- Floating lever in a sewing head. It adds a slow lift at one end to a fast hop at the other, and raises the presser bar between them.
- Datum: the lift stud's axis, x to the right along the lever.
- Lift stud at x = 0 and presser stud at about x = 14: both steel, 5.96 mm across, with 6.2 mm between shoulder and clip.
- Hop pin at x = 56: 6.03 mm steel, to be held fast.
- The lever may only push the presser stud up. The stud must be free to rise off it when the foot stands on thick work.
- The lever tilts about 20° each way, while the presser stud moves only straight up and down.
- Up to 125 N downward on the presser stud, 3,000 times a minute.
- Free height below the presser stud's axis: 9.7 mm at the lowest position, where a gear lies under the lever.
- Oil mist; 300 a year.

Two steel studs rub on this lever, so it is phosphor bronze and needs no bushes. It is milled from plate, 6 mm thick, which leaves 0.2 mm between shoulder and clip.

The ends have 6 mm holes, 56 mm apart: one runs on the lift stud, the other takes the hop pin as a press fit. Between them, a notch open at the top holds the presser stud. Its floor lifts the stud, and nothing holds the stud down. The notch is 10.5 mm wide for a 5.96 mm stud, because the contact wanders as the lever tilts.

The notch would leave only 3 mm of the 12 mm bar, so the underside bulges to 9 mm below the centre line. That leaves 6 mm of height. The moment there is 125 × 14 × 42 / 56 = 1,313 N mm, so 1,313 / 36 = 36 MPa. Without the bulge it would be four times as much.

The model, in FreeCAD:

```python
"""Hop lever. The floor of its notch only lifts the presser bar; the spring sets the foot on the work.

Drawn from the lift stud's axis with y pointing down, so the notch opens toward -y.
"""

import math

import FreeCAD as App
import Part
from FreeCAD import Vector

RUN = 0.04
HOP_LEVER = 56
PRESSER_X = -23
RACK_X = -37


def outline(*points):
    """A polygon; a third number rounds that corner."""
    corners = [Vector(p[0], p[1], 0) for p in points]
    edges = []
    spans = []
    for i, p in enumerate(points):
        corner = corners[i]
        if len(p) < 3 or not p[2]:
            spans.append((corner, corner))
            continue
        r = p[2]
        back = (corners[i - 1] - corner).normalize()
        ahead = (corners[(i + 1) % len(corners)] - corner).normalize()
        half = back.getAngle(ahead) / 2
        start = corner + back * (r / math.tan(half))
        end = corner + ahead * (r / math.tan(half))
        spans.append((start, end))
    for i, (start, end) in enumerate(spans):
        edges.append(Part.LineSegment(spans[i - 1][1], start).toShape())
        if len(points[i]) == 3 and points[i][2]:
            r = points[i][2]
            corner = corners[i]
            inward = (start - corner) + (end - corner)
            half = (start - corner).getAngle(end - corner) / 2
            middle = corner + inward.normalize() * (r / math.sin(half) - r)
            edges.append(Part.Arc(start, middle, end).toShape())
    return Part.Face(Part.Wire(edges))


def rect(u0, u1, v0, v1, r=0):
    return outline((u0, v0, r), (u1, v0, r), (u1, v1, r), (u0, v1, r))


def slot(length, width):
    """A slot along x, its first centre at the origin."""
    r = width / 2
    return Part.Face(Part.Wire([
        Part.LineSegment(Vector(0, -r, 0), Vector(length, -r, 0)).toShape(),
        Part.Arc(Vector(length, -r, 0), Vector(length + r, 0, 0), Vector(length, r, 0)).toShape(),
        Part.LineSegment(Vector(length, r, 0), Vector(0, r, 0)).toShape(),
        Part.Arc(Vector(0, r, 0), Vector(-r, 0, 0), Vector(0, -r, 0)).toShape(),
    ]))


HOP_LEVER_T = 6

at = PRESSER_X - RACK_X
up = Vector(0, 0, HOP_LEVER_T)
lever = slot(HOP_LEVER, 12).extrude(up)
lever = lever.fuse(outline((0, 0), (0, 6), (at - 11, 6, 4), (at - 5, 9, 4), (at + 7, 9, 4), (at + 14, 6, 4), (at + 18, 6), (at + 18, 0)).extrude(up)).removeSplitter()
for x in (0, HOP_LEVER):
    lever = lever.cut(Part.makeCylinder(6 / 2, HOP_LEVER_T, Vector(x, 0, 0)))
lever = lever.cut(rect(at - 4, at + 6.5, -12, 3 - RUN / 2, 2.6).extrude(up))

result = lever.removeSplitter()
Part.show(result)
```
